Under each rotor of a spraying drone a nozzle hangs clear of the motor, and this part carries it. Heights are below the arm's axis. A mount grips it from 50 to 72 mm in a 14 mm socket; the nozzle body, 37 g with its cap, clamps round 14 mm from 180 to 202 mm. A 6 mm hose comes from the arm's side, slopes down at 45°, crosses to the middle at about 92 mm and runs on down to the nozzle. Pesticide wets everything, and crops may brush the nozzle. The machine has four, so 12,000 are made a year.

Both neighbours grip 14 mm and the hose wants to run down the middle, so a tube holds the nozzle and shields the hose at once. It is laminate stock, sawn to 152 mm. It needs no coating against the spray and weighs about 12 g.

A 1.5 mm wall leaves an 11 mm bore, 2.5 mm clear round the hose, so it can be threaded in after the tube is glued to its mount.

The only machining is a small drain and an upright side slot toward the arm, 86 mm down, where the sloping hose meets the wall. At 45° a 6 mm hose is 6 / cos 45° = 8.5 mm high, and it drops 1.5 mm more in crossing the wall, so it would fill a round 10 mm hole and press about 0.2 mm into its upper edge, which can chafe through a hose full of pesticide. The slot is therefore 12 mm high, which clears the hose by at least 0.5 mm, and 8 mm wide. The hose can still swing against it in flight, so both edges are rounded by 0.5 mm. The slot takes about 23 % of the wall's section and about half of its strength in bending (the modulus falls from 167 to about 85 mm³; a round 10 mm hole would leave 61), which makes this the weakest place. It lies clear of both grips, and the nozzle below it is light, but crops can pull harder: 10 N at the nozzle's tip, 170 mm lower, gives 10 × 170 / 85 = 20 MPa. Phenolic laminate breaks at about 100 MPa, and sooner at a hole's edge, so the tube bears brushing, but a hard snag can snap it here.

Spray runs down the sloping hose into the slot, and the nozzle body closes the foot, so without a drain about 7 ml of pesticide could stand inside and spill on whoever takes the nozzle off. A 3 mm hole through the wall at 177 mm, just above the nozzle's grip, lets it out; it leaves under 2 ml, so gloves are still needed. The hole costs little strength: the same 10 N, 80 mm lower, gives 10 × 80 / 133 = 6 MPa there.

CAD program (build123d, mm):

```python
"""Drop tube."""

from build123d import *

DROP_D, DROP_WALL, DROP_Z = 14, 1.5, (-50, -202)
DROP_PORT_Z, DROP_PORT_SIZE, DROP_PORT_ROUND = -86, (12, 8), 0.5  # upright slot for the sloping hose
DRAIN_D, DRAIN_Z = 3, -177  # just above the nozzle's grip
UP = Vector(0, 0, 1)
STAND = (Align.CENTER, Align.CENTER, Align.MIN)
CUT = Mode.SUBTRACT


def rod(at, along, d, length, end_d=None, mode=Mode.ADD):
    with Locations(Plane(at, z_dir=along)):
        if end_d:
            Cone(d / 2, end_d / 2, length, align=STAND, mode=mode)
        else:
            Cylinder(d / 2, length, align=STAND, mode=mode)


def plain(at, along, d, depth, **more):
    return dict(at=tuple(at), along=tuple(along), d=d, depth=depth, **more)


def drill(holes):
    for hole in holes:
        at, along, d = Vector(hole["at"]), Vector(hole["along"]).normalized(), hole["d"]
        rod(at, along, hole.get("ream", d), hole["depth"], mode=CUT)
        rod(at + along * hole["depth"], along, d, 0.3 * d, 0.01, mode=CUT)
        if "tap" in hole:
            rod(at, along, hole["tap"], hole["tap_depth"], mode=CUT)
        if "countersink" in hole:
            rod(at, along, hole["countersink"], (hole["countersink"] - d) / 2, d, mode=CUT)


DROP_HOLES = [plain((-DROP_D / 2, 0, DRAIN_Z), (1, 0, 0), DRAIN_D, 5)]
d = DROP_D
wall = DROP_WALL
start = DROP_Z[1]
end = DROP_Z[0]
along = UP
holes = DROP_HOLES

with BuildPart() as tube:
    with BuildSketch(Plane(Vector(along) * start, z_dir=along)):
        Circle(d / 2)
        Circle(d / 2 - wall, mode=CUT)
    extrude(amount=end - start)
    drill(holes)
    with BuildSketch(Plane.YZ.offset(-DROP_D)):
        with Locations((0, DROP_PORT_Z)):
            SlotOverall(*DROP_PORT_SIZE, rotation=90)
    extrude(amount=DROP_D, mode=CUT)  # through the wall toward the arm only
    port = tube.edges().filter_by_position(Axis.Z, DROP_PORT_Z - DROP_PORT_SIZE[0], DROP_PORT_Z + DROP_PORT_SIZE[0])
    fillet(port.filter_by(Axis.X, reverse=True), DROP_PORT_ROUND)  # both edges, which the hose can touch

result = tube.part
```
